- Outer body of a robotic mower; 60,000 a year. Sun, rain, knocks.
- Datum: ground under the rear axle; x forward, y left, z up (mm).
- Wheels: 221 across, axle at z 110.5, outboard of y ±176.
- Inner shell: flat roof at z 201, ending at y ±142. 3.5 screws from above at (356, ±116), (110, ±132), (−83, ±45). Gutters in the roof, 10 wide, each from under a 10 mm drain in the housing's floor out over the edge: (124, −20), (376, 72), (378, −68).
- Shell posts, 14.3 across: (130, 60), (322, 78), (249, 13), (181, −104), (317, −104), (−73, ±80), (−78, ±22).
- Shell tubes, 26 across: (249, −65), (260, 79), (370, 26), (370, −37); 18 across: (205, −25).
- Top housing: stands at z 204, x −93.4 to 392, 288 wide. Round drum, 207.5 across, at (249, −65).
- Skirt edge: z 117 at the nose to 146 at x 150.
- Charging socket: nose, 160 wide, z 108 to 146.
- Rear bumper: 344 wide, narrowing to 252 at z 138.
- Rear sill: under the bumper and the body's rear legs, top at z 72.

Sun and rain on a visible surface point to ASA, coloured through, and the volume to injection moulding. The skin is 2.8 mm thick. The floor is 3 mm, which fills the space between the shell's roof and the housing, so the same screws clamp all three.

The recess clears the housing by about 0.6 mm. Post holes are 16 mm and tube holes 28 and 20 mm, so the body drops over the shell. Two further drains lie at y −156, where the drum's recess runs out past the shell's roof and would otherwise hold water.

The wheel arches have a radius of 120 mm, 9.5 mm clear of the tyres. Their edges lean 3° so that the mould's halves can shut on each other there, without side slides. The arch cut also removes the floor between about x −79 and 79. Front and rear are then joined only by the bands over the wheels, and the inner shell has to hold the two ends in line.

CAD program (CadQuery, mm):

```python
"""Body."""

import cadquery as cq
import math

DRAFT = 0.8  # degrees, on moulded walls
WALL = 3  # the body's floor, and the walls of the shell's tubes
SKIN = 2.8  # body
WALL_R = WALL / 2
SHUT_OFF = 3  # degrees, of the edges along which a mould's halves shut on each other
GATE_RELIEF = (0.6, 6)  # room for a gate's mark: depth, and radius at the bottom
MIDDLE = (3.5, 2.8, 3.9, 7.2)
AXLE_Z = 110.5
BODY_STATIONS = [
    ((477, 0, 120), (461, 0, 160), (442, 0, 184), (435, 0, 186), (388, 0, 220)),
    ((475, 55, 120), (458, 52, 160), (438, 49, 183), (431, 48, 185), (388, 42, 221)),
    ((468, 103, 121), (450, 96, 159), (430, 90, 182), (423, 88, 184), (386, 80, 222)),
    ((454, 137, 123), (436, 129, 161), (416, 121, 183), (410, 117, 185), (376, 106, 224)),
    ((431, 164, 124), (415, 159, 167), (395, 146, 188), (390, 141, 190), (358, 123, 227)),
    ((401, 184, 126), (388, 177, 174), (371, 162, 194), (368, 156, 197), (338, 133, 231)),
    ((362, 195, 129), (352, 187, 183), (340, 170, 201), (339, 164, 205), (314, 137, 235)),
    ((305, 198, 134), (300, 190, 195), (297, 175, 208), (296, 170, 213), (280, 137, 239)),
    ((245, 199, 141), (243, 190, 206), (242, 180, 213), (241, 176, 217), (236, 137, 243)),
    ((195, 200, 147), (194, 189, 214), (194, 177, 222), (194, 170, 226), (192, 138, 246)),
    ((160, 206, 150), (152, 189, 223), (154, 173, 231), (154, 163, 236), (154, 138, 248)),
    ((131, 213, 160), (117, 188, 234), (120, 170, 239), (121, 158, 243), (122, 139, 249)),
    ((107, 215, 182), (86, 188, 244), (88, 169, 247), (90, 157, 247), (90, 139, 250)),
    ((79, 215, 210), (56, 188, 254), (58, 169, 256), (58, 156, 249), (58, 139, 250)),
    ((42, 214, 231), (26, 188, 262), (27, 169, 264), (28, 155, 248), (28, 138, 248)),
    ((0, 214, 238), (-6, 188, 266), (-5, 169, 268), (-2, 154, 246), (0, 137, 244)),
    ((-42, 214, 231), (-42, 188, 265), (-39, 169, 267), (-34, 153, 241), (-26, 134, 238)),
    ((-79, 215, 210), (-78, 189, 256), (-72, 168, 258), (-64, 150, 231), (-52, 125, 228)),
    ((-107, 215, 181), (-109, 190, 237), (-101, 167, 240), (-88, 143, 219), (-70, 109, 220)),
    ((-129, 211, 157), (-128, 184, 212), (-119, 162, 217), (-105, 130, 208), (-81, 91, 216)),
    ((-145, 187, 151), (-136, 160, 196), (-128, 143, 202), (-114, 114, 204), (-85, 72, 215)),
    ((-152, 135, 151), (-138, 116, 190), (-132, 106, 196), (-120, 88, 202), (-87, 54, 215)),
    ((-155, 68, 151), (-140, 60, 188), (-134, 56, 194), (-123, 46, 201), (-89, 28, 215)),
    ((-156, 0, 151), (-141, 0, 188), (-135, 0, 194), (-124, 0, 201), (-90, 0, 215)),
]
FLANK_BULGE = (0.36, 0.54)  # how far in and how far up the flank's tangents meet
SEAM = [(510, 115), (450, 119), (375, 125), (286, 133), (200, 143), (150, 146), (100, 146)]  # x and z of the body's edge over the skirt
ARCH_R, LEG_Z = 120, 72
TAIL_NOTCH = (172, 126, 138, 26)  # half width below and above, top, corner radius
NOSE_NOTCH = (80, 74, 108, 146, 9)  # half width below and above, bottom, top, corner radius
LEDGE_Z = 204  # the body's floor under the top housing
DRAINS = [(124, -20), (376, 72), (378, -68)]
DRAIN_D = 10
HOUSING_SPRUE = (135, 15)  # its mark lies over a dimple in the body's floor
DRUM_DRAINS = [(228, -156), (270, -156)]  # where the body's floor stands out over the upper shell
HOUSING_HALF = [(393, 141, 75), (100, 145, 600), (-85, 138, 62), (-96, 0, 500)]
CAP_X, CAP_Y = 249, -65
DRUM_R = 103
CAP_SCREW_R = 78
CAMERA_Y = -37
LIDAR_Y = 26
CONTROL_Y = 79
PANEL_SCREWS = [(50, 85), (50, -85), (130, 60), (322, 78)]
LIP_SCREWS_HALF = [(-20, 55), (-73, 80), (-78, 22)]
HOUSING_SCREWS_HALF = [(356, 116), (110, 132), (10, 129), (-83, 45)]
GROMMETS = [(CAP_X, CAP_Y), (260, CONTROL_Y), (370, LIDAR_Y), (370, CAMERA_Y)]
GLAND_D = 20
VENT_AT, VENT_D = (205, -25), 12  # on a chimney under the cap
LID_TOP = 201


def slope(degrees=DRAFT):
    return math.tan(math.radians(degrees))


def both(half):
    """A left half, and its mirror image."""
    return list(half) + [(p[0], -p[1], *p[2:]) for p in reversed(half) if p[1]]


def polar(r, degrees, x=0, y=0):
    return x + r * math.cos(math.radians(degrees)), y + r * math.sin(math.radians(degrees))


def outline(corners, z=0, inset=0):
    """A polygon with rounded corners, moved inward by inset."""
    spots = [cq.Vector(c[0], c[1], z) for c in corners]
    hand = math.copysign(1, sum(a.cross(b).z for a, b in zip(spots, spots[1:] + spots[:1])))
    arcs = []
    for k, corner in enumerate(corners):
        a, b = (spots[k] - spots[k - 1]).normalized(), (spots[(k + 1) % len(spots)] - spots[k]).normalized()
        turn = math.atan2(a.cross(b).z, a.dot(b))
        tip = spots[k] + cq.Vector(0, 0, hand).cross(a + b) * (inset / (1 + a.dot(b)))
        r = max(corner[2] - inset * hand * math.copysign(1, turn), 0.3) if corner[2] else 0
        reach = r * math.tan(abs(turn) / 2)
        arcs.append((tip - a * reach, tip + (b - a).normalized() * (r / math.cos(turn / 2) - r) if r else None, tip + b * reach))
    edges = []
    for (start, middle, end), following in zip(arcs, arcs[1:] + arcs[:1]):
        if middle is not None:
            edges.append(cq.Edge.makeThreePointArc(start, middle, end))
        edges.append(cq.Edge.makeLine(end, following[0]))
    return cq.Wire.assembleEdges(edges)


def prism(corners, z0, z1, draft=DRAFT, inset=0):
    """The outline at z0, drawn to z1 and narrowing on the way."""
    if not draft:
        return cq.Solid.extrudeLinear(cq.Face.makeFromWires(outline(corners, z0, inset)), cq.Vector(0, 0, z1 - z0))
    return cq.Solid.makeLoft([outline(corners, z0, inset), outline(corners, z1, inset + abs(z1 - z0) * slope(draft))], True)


def cone(x, y, z0, z1, d, draft=DRAFT):
    """A round of diameter d at z0 that narrows toward z1."""
    high = z1 - z0
    return cq.Solid.makeCone(d / 2, d / 2 - high * slope(draft), high, cq.Vector(x, y, z0), cq.Vector(0, 0, 1))


def rod(x, y, z0, z1, d):
    return cq.Solid.makeCylinder(d / 2, z1 - z0, cq.Vector(x, y, z0), cq.Vector(0, 0, 1))


def level(shape, z):
    """The edges that lie flat at this height."""
    return [edge for edge in shape.Edges() if all(abs(edge.positionAt(t).z - z) < 1e-4 for t in (0, 0.5, 1))]


def along_x(shape):
    """A shape drawn with (y, z) in plan and x upward, laid in place."""
    return shape.moved(cq.Location(cq.Plane.named("YZ")))


def stack(rings, curved=()):
    """A solid through rings, each the left half of a closed curve; the first and last are flat. Bands are straight, but for those from ring to ring in curved."""
    steps = [sum((ring[k + 1] - ring[k]).Length for ring in rings[1:-1]) / (len(rings) - 2) for k in range(len(rings[0]) - 1)]
    parameters = [sum(steps[:k]) for k in range(len(steps) + 1)]
    faces = []
    sides = [
        [
            cq.Edge.makeSpline(
                [cq.Vector(p.x, s * p.y, p.z) for p in ring],
                tangents=[cq.Vector(0, s * ring[1].y / steps[0], 0), cq.Vector(0, -s * ring[-2].y / steps[-1], 0)],
                parameters=parameters,
                scale=False,
            )
            for ring in rings
        ]
        for s in (1, -1)
    ]
    for curves in sides:
        k = 0
        while k < len(rings) - 1:
            last = dict(curved).get(k, k + 1)
            wires = [cq.Wire.assembleEdges([c]) for c in curves[k:last + 1]]
            faces += cq.Solid.makeLoft(wires, last == k + 1).Faces()
            k = last
    ends = [cq.Face.makeFromWires(cq.Wire.assembleEdges([sides[0][k], sides[1][k]])) for k in (0, -1)]
    return cq.Solid.makeSolid(cq.Shell.makeShell(faces + ends))


def tangents(ring):
    wide = [cq.Vector(ring[1].x, -ring[1].y, ring[1].z), *ring, cq.Vector(ring[-2].x, -ring[-2].y, ring[-2].z)]
    return [((b - a).normalized() + (c - b).normalized()).normalized() for a, b, c in zip(wide, wide[1:], wide[2:])]


def moved_in(ring, insets, z):
    """The ring moved inward in plan, by one number for each station, and set to the height z."""
    return [cq.Vector(p.x, p.y, z) + cq.Vector(-t.y, t.x, 0).normalized() * inset for p, t, inset in zip(ring, tangents(ring), insets)]


def body_solid(depth=0):
    """The body's skin as one solid, or what lies depth under it."""
    waist, shoulder, *deck = ([cq.Vector(*station[k]) for station in BODY_STATIONS] for k in range(5))
    inward, upward = FLANK_BULGE
    pull = [cq.Vector(a.x + (b.x - a.x) * inward, a.y + (b.y - a.y) * inward, a.z + (b.z - a.z) * upward) for a, b in zip(waist, shoulder)]
    flank = [[a * (1 - t) ** 2 + c * (2 * t * (1 - t)) + b * t**2 for a, b, c in zip(waist, shoulder, pull)] for t in (0.25, 0.5, 0.75)]
    low = 60 - depth
    rings = [moved_in(waist, [(low - p.z) * slope(0.9) for p in waist], low), waist, *flank, shoulder, *deck]
    sunk = []
    for k in range(1, len(rings)):
        row = []
        for i, (p, t) in enumerate(zip(rings[k], tangents(rings[k]))):
            a = t.cross(p - rings[k - 1][i]).normalized()
            b = t.cross(rings[k + 1][i] - p).normalized() if k + 1 < len(rings) else a
            row.append(p - (a + b) * (depth / (1 + a.dot(b))))
        sunk.append(row)
    foot = moved_in(sunk[0], [(low - p.z) * slope(0.9) for p in sunk[0]], low)
    lid = [cq.Vector(150 + (p.x - 150) * 0.85, p.y * 0.7, 270 - depth) for p in deck[-1]]
    return stack([foot, *sunk, lid], curved=[(1, 5)])


def body_well(depth=0):
    """The recess that the top housing and the cap's drum stand in; a chamfer under its floor's radius keeps the wall even"""
    floor = LEDGE_Z - depth * WALL / SKIN
    parts = [
        prism(both(HOUSING_HALF), floor, 300, -DRAFT, 0.4 - depth),
        cone(CAP_X, CAP_Y, floor, 300, 2 * (DRUM_R + 1.4 + depth), -DRAFT),
    ]
    return [part.chamfer(depth * 3 / 4, None, level(part, floor)) if depth else part.fillet(WALL_R, level(part, floor)) for part in parts]


def arch():
    x, z = polar(ARCH_R, SHUT_OFF, 0, AXLE_Z)
    foot = x + z * slope(SHUT_OFF)
    return (
        cq.Workplane("XZ")
        .moveTo(x, z)
        .threePointArc((0, AXLE_Z + ARCH_R), (-x, z))
        .lineTo(-foot, 0)
        .lineTo(foot, 0)
        .close()
        .extrude(300, both=True)
        .val()
    )


def under_seam():
    return (
        cq.Workplane("XZ")
        .moveTo(*SEAM[0])
        .spline(SEAM[1:], includeCurrent=True)
        .lineTo(SEAM[-1][0], 0)
        .lineTo(SEAM[0][0], 0)
        .close()
        .extrude(300, both=True)
        .val()
    )


def tail_notch():
    below, above, top, r = TAIL_NOTCH
    return along_x(prism([(below + 2, 20, 0), (below, LEG_Z + 6, 20), (above, top, r), (-above, top, r), (-below, LEG_Z + 6, 20), (-below - 2, 20, 0)], -220, -110, 0))


def socket_outline():
    below, above, bottom, top, r = NOSE_NOTCH
    return [(below, bottom, 4), (above, top, r), (-above, top, r), (-below, bottom, 4)]


def body_cuts():
    """All that is cut from the body's lower edge."""
    return [
        under_seam(),
        arch(),
        tail_notch(),
        along_x(prism(socket_outline(), 450, 520, 0, -0.3)),
        cq.Solid.makeBox(120, 600, LEG_Z, cq.Vector(-220, -300, 0)),
    ]


def cap_screws(x=0, y=0):
    return [polar(CAP_SCREW_R, a, x, y) for a in (90, 210, 330)]


def top_wells():
    """The hollow posts of the upper shell that the top is screwed to: x and y."""
    return PANEL_SCREWS + both(LIP_SCREWS_HALF) + cap_screws(CAP_X, CAP_Y)


def chimneys():
    """The tubes on the upper shell that hold the grommets and the vent: x, y and bore."""
    return [(*p, GLAND_D) for p in GROMMETS] + [(*VENT_AT, VENT_D)]


def floor_holes():
    return (
        [(*p, 16) for p in top_wells()]
        + [(x, y, d + 2 * WALL + 2) for x, y, d in chimneys()]
        + [(*p, MIDDLE[2]) for p in both(HOUSING_SCREWS_HALF)]
        + [(*p, DRAIN_D) for p in DRAINS]
    )


def body_room():
    """What lies under the skin and round the recess, with a radius where the two meet"""
    room = body_solid(SKIN).cut(*body_well(SKIN))

    def skin_meets_wall(edge):
        free = {face.geomType() == "BSPLINE" for face in edge.ancestors(room, "Face").Faces()}
        return len(free) == 2 and edge.positionAt(0.5).z > LEDGE_Z + WALL

    return room.fillet(SKIN / 2, [edge for edge in room.Edges() if skin_meets_wall(edge)])


body = (
    cq.Workplane(obj=body_solid())
    .cut(cq.Workplane().newObject(body_well()))
    .cut(cq.Workplane(obj=body_room()))
    .cut(cq.Workplane().newObject(body_cuts()))
)
# Holes in the floor under the top housing
holes = [rod(x, y, LID_TOP - 1, LEDGE_Z + 1, d) for x, y, d in floor_holes() + [(*p, DRAIN_D) for p in DRUM_DRAINS]]
body = body.cut(cq.Workplane().newObject(holes))
body = body.cut(cq.Workplane(obj=cone(*HOUSING_SPRUE, LEDGE_Z - GATE_RELIEF[0], LEDGE_Z + 1, 2 * GATE_RELIEF[1], -60)))

result = body
```
